At the foot of a printer's mast, a short horizontal shaft drives the belt that lifts the print head. This block holds that shaft to the mast. The datum is the shaft's axis, midway between its bearings.

- Mast: a flat rear face, 30 mm wide and 26 mm ahead of the axis, with one vertical slot for M5 slot nuts.
- Bearings: two 10 x 26 x 8 mm, tight on the shaft, with outer faces 30 mm apart. The second is pressed on after the block is in place.
- Loads: 320 N upward, 34 mm to the right; 200 N rearward, 31.5 mm to the left.
- Two belt guards fix with M3: one on the right side, 26 mm above and below the axis; one behind, 8 mm above and below.
- Nothing may reach lower than 50 mm below the axis.
- 200 pieces a year, used indoors.

The belt pulls outside the bearings, so the right-hand one carries 320 x 45 / 22 = 655 N from it. The seats have to be stiff and in line, which suits a solid block of 6061-T6 with bored seats.

It is 30 mm wide, the bearings' span, 45 mm deep and 60 mm high. An 8 mm deep seat opens to each side, with a 22 mm bore between them that leaves a shoulder for the outer rings. The bearings are tight on the shaft, so the seats are 26.01 mm for a sliding fit. A 0.4 mm lead-in helps them in.

Two M5 screws pass through the full depth, 22 mm above and below the axis, into the mast's slot. That keeps 6 mm of metal between screw hole and seat. Friction under the two screws resists the upward pull, so they must be fully tightened. The M3 threads for the guards are blind and stop short of the bores.

The model, in CadQuery:

```python
"""Bearing block."""

import cadquery as cq

PITCH = {3: 0.5, 4: 0.7, 5: 0.8, 8: 1, 20: 1.5}
CLEARANCE = {3: 3.4, 4: 4.5, 5: 5.5}
PROFILE_T = 30
BEARING_6000 = (10, 15.1, 26, 8)
MAST_REAR = -150
MAST_SIDE = PROFILE_T / 2
SCAN_Y = -124
FOOT_BLOCK_D, FOOT_BLOCK_H, FOOT_BLOCK_PITCH = 45, 60, 44
PULLEY_GUARD_SCREW_Z = (-26, 26)
STAGE_GUARD_SCREW_Z = (-8, 8)
SHOULDER_D = 22  # the shoulder behind the seat


def blind_tap(body, points, m, depth):
    """Tapped holes, with the tap drill running three pitches deeper."""
    return body.pushPoints(points).cboreHole(m - PITCH[m], m, depth, depth + 3 * PITCH[m])


FOOT_BLOCK_REAR = MAST_REAR - SCAN_Y + FOOT_BLOCK_D
FOOT_BLOCK_SEAT = (BEARING_6000[2] + 0.01, BEARING_6000[3])

front = MAST_REAR - SCAN_Y
right = cq.Workplane("YZ", origin=(MAST_SIDE, 0, 0))
left = cq.Workplane("ZY", origin=(-MAST_SIDE, 0, 0))
rear = cq.Workplane("ZX", origin=(0, FOOT_BLOCK_REAR, 0))

housing = (
    cq.Workplane("XY")
    .box(PROFILE_T, FOOT_BLOCK_D, FOOT_BLOCK_H)
    .translate((0, front + FOOT_BLOCK_D / 2, 0))
    .edges("|X")
    .fillet(2)
)

# A seat for a 6000 bearing on each side, with its lead-in.
outside, width = FOOT_BLOCK_SEAT
housing = housing.copyWorkplane(right).pushPoints([(0, 0)]).cboreHole(SHOULDER_D, outside, width, PROFILE_T)
housing = housing.copyWorkplane(left).pushPoints([(0, 0)]).hole(outside, width)
housing = housing.faces("<X or >X").edges(cq.selectors.RadiusNthSelector(-1)).chamfer(0.4)

housing = (
    housing.copyWorkplane(rear)
    .pushPoints([(-FOOT_BLOCK_PITCH / 2, 0), (FOOT_BLOCK_PITCH / 2, 0)])
    .hole(CLEARANCE[5], FOOT_BLOCK_D)
)
housing = blind_tap(housing.copyWorkplane(right), [(0, z) for z in PULLEY_GUARD_SCREW_Z], 3, 7)
housing = blind_tap(housing.copyWorkplane(rear), [(z, 0) for z in STAGE_GUARD_SCREW_Z], 3, 6)

result = housing
```
